The iron of a servo motor's stator is split into twelve alike sections, each one tooth with its share of the outer ring, built up from sheets to 50 mm length. Design the sheet. Radii count from the motor's axis.

- Rotor: 83 across; keep a 0.5 gap.
- Frame: bore 120, shrunk on with 0.1 interference.
- Coil: 33 turns of 1.25 wire, wound on each tooth before the sections are joined, over 0.25 paper.
- Flux: about 0.8 mWb peak in a tooth, at up to 200 Hz.
- A round key of 4 mm, centred at radius 58.8, lies between one section and the frame.
- The joined ring must hold together until the frame is on.

One motor takes 1,200 sheets, which makes 14.4 million a year.

At 14.4 million a year the sheet must come off a press in one stroke, so it is blanked from 0.5 mm M400-50A strip with bonding varnish. A hundred make a section.

The tooth is 10 wide: 0.8 mWb over 10 × 50 mm is 1.6 T, about as much as this steel carries without a steep rise in magnetising current. Its shoe is 19.6 wide and leaves a 2.2 mm slot mouth, which is no hindrance because the coil is wound on the open tooth. Between shoe and outer ring there are 10.2 mm for the winding.

The outer ring is tighter than the tooth. Behind the slot's middle it is only 4.7 mm thick. The rotor's eight poles set neighbouring teeth a third of a cycle apart, so the ring carries 0.8 / √3 = 0.46 mWb there, and over 4.7 × 50 mm that is 2.0 T, well past the tooth's limit. The pinch is short: 4 mm to either side the ring is down to 1.7 T. Even at 25 kA/m over those 8 mm it takes 200 ampere-turns, of the 7,600 that two magnets of 4 mm give at 950 kA/m. That costs under 3% of the flux, so the ring stays as it is and the winding keeps its room.

A round tongue of 1 mm radius on one flank hooks into the next section's groove with 0.02 play, so the ring holds itself. Every sheet has the key's notch in its back, on the tooth's centre line; one tool then serves all sections.

CAD program (CadQuery, mm):

```python
"""Stator lamination. One tooth with its twelfth of the yoke; a tongue on one flank hooks into the next one's groove, and the notch in its back takes the key."""

import math
import cadquery as cq

DRAFT = 1.5
FIT = 0.04
FRAME_BORE = 120
STATOR_KEY = (4, 10)
STATOR_KEY_R = 58.8
SHEET = 0.5
SHRINK_FIT = 0.1  # on the diameter; the aluminium frame goes on at 160 C and grips up to 95 C, and beyond that epoxy in two shallow bands of its bore holds the stator
TEETH, STATOR_D, STATOR_BORE, TOOTH_W, SHOE_W, SHOE_BACK, SLOT_END = 12, FRAME_BORE + SHRINK_FIT, 84, 10, 19.6, 43.3, 53.5
TOOTH_ANGLE = 360 / TEETH
TONGUE_AT, TONGUE_R, TONGUE_NECK, TONGUE_PLAY = 57.7, 1, 0.5, 0.02


def lean(length, angle=DRAFT):
    """How far a line leaning by that angle moves aside over that length."""
    return length * math.tan(math.radians(angle))


half = TOOTH_ANGLE / 2
rim_x = STATOR_D / 2 * math.cos(math.radians(half))
rim_y = STATOR_D / 2 * math.sin(math.radians(half))

yoke = (
    cq.Workplane("XY")
    .moveTo(SLOT_END, -lean(SLOT_END, half))
    .lineTo(rim_x, -rim_y)
    .threePointArc((STATOR_D / 2, 0), (rim_x, rim_y))
    .lineTo(SLOT_END, lean(SLOT_END, half))
    .close()
    .extrude(SHEET)
)
tooth = cq.Workplane("XY").center(SLOT_END / 2 + 1, 0).rect(SLOT_END, TOOTH_W).extrude(SHEET)
shoe = cq.Workplane("XY").center(SHOE_BACK / 2, 0).rect(SHOE_BACK, SHOE_W).extrude(SHEET)
bore = cq.Workplane("XY").circle(STATOR_BORE / 2).extrude(SHEET)
tongue = (
    cq.Workplane("XY")
    .transformed(rotate=(0, 0, half))
    .center(TONGUE_AT, TONGUE_NECK)
    .circle(TONGUE_R)
    .extrude(SHEET)
)
groove = (
    cq.Workplane("XY")
    .transformed(rotate=(0, 0, -half))
    .center(TONGUE_AT, TONGUE_NECK)
    .circle(TONGUE_R + TONGUE_PLAY)
    .extrude(SHEET)
)
key = cq.Workplane("XY").center(STATOR_KEY_R, 0).circle((STATOR_KEY[0] + FIT) / 2).extrude(SHEET)

result = yoke.union(tooth).union(shoe).cut(bore).union(tongue).cut(groove).cut(key)
```
